We need the piece that holds the two front casters of an indoor robot above its base plate. Measure x forward from the drive axle, y from the middle, z from the floor.

- Casters: swivels at x 152, y ±49. Their 60 x 60 mm plates have M5 holes on 48 x 48 mm, and their top faces lie at z 70. They must come off from below with the covers on.
- Base plate: top at z 39, M5 threads at x 135 and 157, y ±114. It is open between the casters. Its round front edge has a radius of 197 mm about x 19.
- A camera bracket lies on top, held by M4 screws from above at x 132, y ±9.

Braking down a ramp, each caster pushes up with 200 N. Dry indoor use; 4,000 a year.

The casters hang 31 mm above the plate that carries them, so the piece is a hat section: two feet, two legs and a top. It is laser-cut from 3 mm S235, bent and zinc-plated.

The legs stand 52.5 mm outside the swivels. Even if they gave no restraint, the top would see 200 x 52.5 = 10.5 N m. It is 64 mm wide, 51 mm without the nut holes, which gives 137 MPa against a yield of 235.

That width also covers the 60 mm caster plates. The feet are only 40 mm long, because at 64 mm their front corners would overhang the plate's round edge.

Holes of 6.4 mm take M5 clinch nuts, so the casters are screwed on from below without a spanner above. Two 5.4 mm holes take M4 clinch nuts for the camera bracket.

CAD program (OpenSCAD, mm):

```openscad
// Front bridge. Its top is wider than its feet, for the casters' nuts.

$fn = 96;

PLATE_Z = 34;
PLATE_T = 5;
PLATE_TOP = PLATE_Z + PLATE_T;
CASTERS = [[152, 49], [152, -49]];
CASTER_H = 70;
CASTER_HOLES = 48;
CLEAR_5 = 5.5;
CLINCH_HOLE_4 = 5.4;
CLINCH_HOLE_5 = 6.4;
SIDES = [1, -1];

// Points [x, y] and their twins on the right.
function both(points) = [for (p = points, side = SIDES) [p[0], side * p[1]]];

function corners(size, at) = [for (a = SIDES, b = SIDES) at + [a * size / 2, b * size / 2]];

function arc(centre, r, start, end, steps = 24) =
    [for (i = [0 : steps]) let (a = start + (end - start) * i / steps) centre + r * [cos(a), sin(a)]];

FRONT_BRIDGE_FEET = both([[135, 114], [157, 114]]);
CASTER_SCREWS = [for (at = CASTERS) each corners(CASTER_HOLES, at)];
FOOT_BRACKET_SCREWS = both([[132, 9]]);

// A hat section on the base plate: its inner half width and inner top.
// The bends' inside radius is one thickness.
module hat(half, foot, top, thickness) {
    inside = thickness;
    outside = inside + thickness;
    top_bend = [half - inside, top - inside];
    foot_bend = [half + outside, PLATE_TOP + outside];
    for (side = [0, 1])
        mirror([side, 0])
            polygon(concat(
                [[0, top + thickness]],
                arc(top_bend, outside, 90, 0),
                arc(foot_bend, inside, 180, 270),
                [[foot, PLATE_TOP + thickness], [foot, PLATE_TOP]],
                arc(foot_bend, outside, 270, 180),
                arc(top_bend, inside, 0, 90),
                [[0, top]]
            ));
}

// A side view drawn right across the robot.
module across(reach = 300) {
    rotate([90, 0, 0])
        linear_extrude(2 * reach, center = true)
            children();
}

// Round holes through the sheet that lies at this height.
module through(z, diameter, points, depth = 10) {
    for (at = points)
        translate([at[0], at[1], z - depth / 2])
            cylinder(d = diameter, h = depth);
}

x = CASTERS[0][0];

difference() {
    intersection() {
        translate([x - 32, 0, 0])
            rotate([90, 0, 90])
                linear_extrude(64)
                    hat(100, 124, CASTER_H, 3);
        across()
            polygon([
                [x + 14, 0], [x + 14, 50], [x + 32, 58], [x + 32, 80],
                [x - 32, 80], [x - 32, 58], [x - 26, 50], [x - 26, 0]
            ]);
    }
    through(PLATE_TOP, CLEAR_5, FRONT_BRIDGE_FEET);
    through(CASTER_H, CLINCH_HOLE_5, CASTER_SCREWS);
    through(CASTER_H, CLINCH_HOLE_4, FOOT_BRACKET_SCREWS);
}
```
